A robot's service door opens 87° on two hinges that must not show from outside; this is the half that belongs to the door, 400 a year. Take the hinge pin, an M4 screw that leans inward nearly 5° with the wall, as datum. It lies 11 mm behind the outer skin and 26 mm beyond the door's edge, hidden by the fixed panel next to it, whose edge comes to 24 mm from the pin. Both walls are 3 mm thick and slightly curved. The fixed half is a fork with 30.6 mm between its cheeks. A hand leaning on the open door's free edge with 50 N pulls each hinge with about 80 N.

Since the pin lies behind the fixed panel, a straight arm would strike that panel's edge as soon as the door moved. The arm has to go round it. The edge's outer corner is 26.4 mm from the pin, so the neck is part of a ring of 29 mm inner radius, which passes it with 2.6 mm to spare at every angle.

The ring is 9 mm thick and 30 mm high, which leaves 0.3 mm to each cheek of the fork. With 80 N acting about 34 mm from the ring's far side, the bending stress is 80 × 34 / 405 = 7 MPa, low for nylon. A 10 mm wide arm leads from the ring back to the pin, with a 4.3 mm hole.

On the door side, a pad 37 mm long is bonded to the wall and follows its curve. That curved face, and the hook shape, are why it is printed in PA12 powder.

The model, in build123d:

```python
"""Hinge neck. Bonded to the door. It curves round the fixed panel's edge, so that the pin can lie behind the skin."""

import functools
import math
from build123d import *

WALL = 3
BOND = 0.1
SIDE_DRAFT, CROWN = 1.3, 9  # the flanks fall away from y = 0; front and rear are crowned
BODY_ROWS = [(262, 271, -290, 270, 36, 85), (668, 235, -259, 238, 36, 78), (990, 189, -204, 203, 36, 66)]
HOOD_LINE, HOOD_SWEEP, HOOD_EDGE = [(-260, 938), (-140, 977), (125, 890), (260, 882)], 200, 30
DOOR_HALF = 148
HATCH_TOP = 815
HINGE_Z = (365, 570)
HINGE_REACH = 26
HINGE_DEEP = 11
NECK_HIGH = 30
KNUCKLE = 10
MAST_OUT = 283
Y = Vector(0, 1, 0)
Z = Vector(0, 0, 1)
CUT, KEEP, FAR = Mode.SUBTRACT, Mode.INTERSECT, 2100


def frame(origin, z=Z, x=None):
    """A place whose Z looks along z."""
    return Location(Plane(origin, x_dir=x, z_dir=z))


def along(place, way=Z):
    """A direction of a place, in the product's frame."""
    return (place * Pos(way)).position - place.position


def rod(d, z0, z1, at=((0, 0),), mode=Mode.ADD):
    """Cylinders from z0 to z1 along the Z of each place."""
    with Locations(*at), Locations((0, 0, (z0 + z1) / 2)):
        Cylinder(d / 2, abs(z1 - z0), mode=mode)


def bore(d, z0, z1, at=((0, 0),)):
    rod(d, z0, z1, at, CUT)


def plan(row, inset=0):
    """The outline of one row seen from above."""
    _, half, front, rear, front_r, rear_r = row
    half, front, rear = half - inset, front + inset, rear - inset
    nose, tail = ((half - abs(y) * math.tan(math.radians(SIDE_DRAFT)), y) for y in (front + CROWN, rear - CROWN))
    with BuildSketch() as s:
        with BuildLine():
            ThreePointArc((-nose[0], nose[1]), (0, front), nose)
            Polyline(nose, (half, 0), tail)
            ThreePointArc(tail, (0, rear), (-tail[0], tail[1]))
            Polyline((-tail[0], tail[1]), (-half, 0), (-nose[0], nose[1]))
        make_face()
        fillet(s.vertices().group_by(Axis.Y)[0], front_r - inset)
        fillet(s.vertices().group_by(Axis.Y)[-1], rear_r - inset)
    return s.sketch


def sections(rows, inset):
    return [Pos(0, 0, row[0]) * plan(row, inset) for row in rows]


@functools.cache
def hull(inset=0):
    """The white body, or what lies that far inside its skin."""
    with BuildPart() as p:
        loft(sections(BODY_ROWS, inset))
        line = [(y, z - inset) for y, z in HOOD_LINE]
        with BuildSketch(Plane.YZ):
            with BuildLine():
                FilletPolyline(*line, radius=HOOD_SWEEP)
                Polyline(line[-1], (line[-1][0], FAR), (line[0][0], FAR), line[0])
            make_face()
        extrude(amount=MAST_OUT, both=True, mode=CUT)
        fillet([e for e in p.edges() if e.center().Z > HATCH_TOP], HOOD_EDGE - inset)
    return p.part


def on_skin(body, inside, way):
    """The place where a line from inside leaves the body: Z is the normal, X is level."""
    point, normal = max(body.find_intersection_points(Axis(inside, way)), key=lambda hit: hit[0].dot(way))
    return frame(point, normal, Z.cross(normal))


def hinge_place(level):
    """The lower (0) or upper (1) hinge: Z runs up its pin, parallel to the door's left edge, and Y looks out."""
    edge = [on_skin(hull(), (DOOR_HALF, 0, z), Y) for z in HINGE_Z]
    pins = [(spot * Pos(-HINGE_REACH, 0, -HINGE_DEEP)).position for spot in edge]
    up = pins[1] - pins[0]
    return frame(pins[level], up, along(edge[level]).cross(up))


inner, outer = HINGE_REACH + 3, HINGE_REACH + 12
with BuildPart() as p:
    with BuildSketch():
        Circle(outer)
        Circle(inner, mode=CUT)
        Rectangle(outer, 2 * outer, align=(Align.MAX, Align.CENTER), mode=KEEP)
        with Locations((0, (KNUCKLE / 2 - outer) / 2)):
            SlotOverall(outer + KNUCKLE / 2, KNUCKLE, rotation=90)
        Polygon((-inner - 4, -12), (-inner - 4, HINGE_DEEP), (-70, HINGE_DEEP), (-70, 4), align=None)
    extrude(amount=NECK_HIGH / 2, both=True)
    for level in (0, 1):
        add(hinge_place(level).inverse() * hull(WALL + BOND), mode=KEEP)
    bore(4.3, -NECK_HIGH, NECK_HIGH)

result = p.part
```
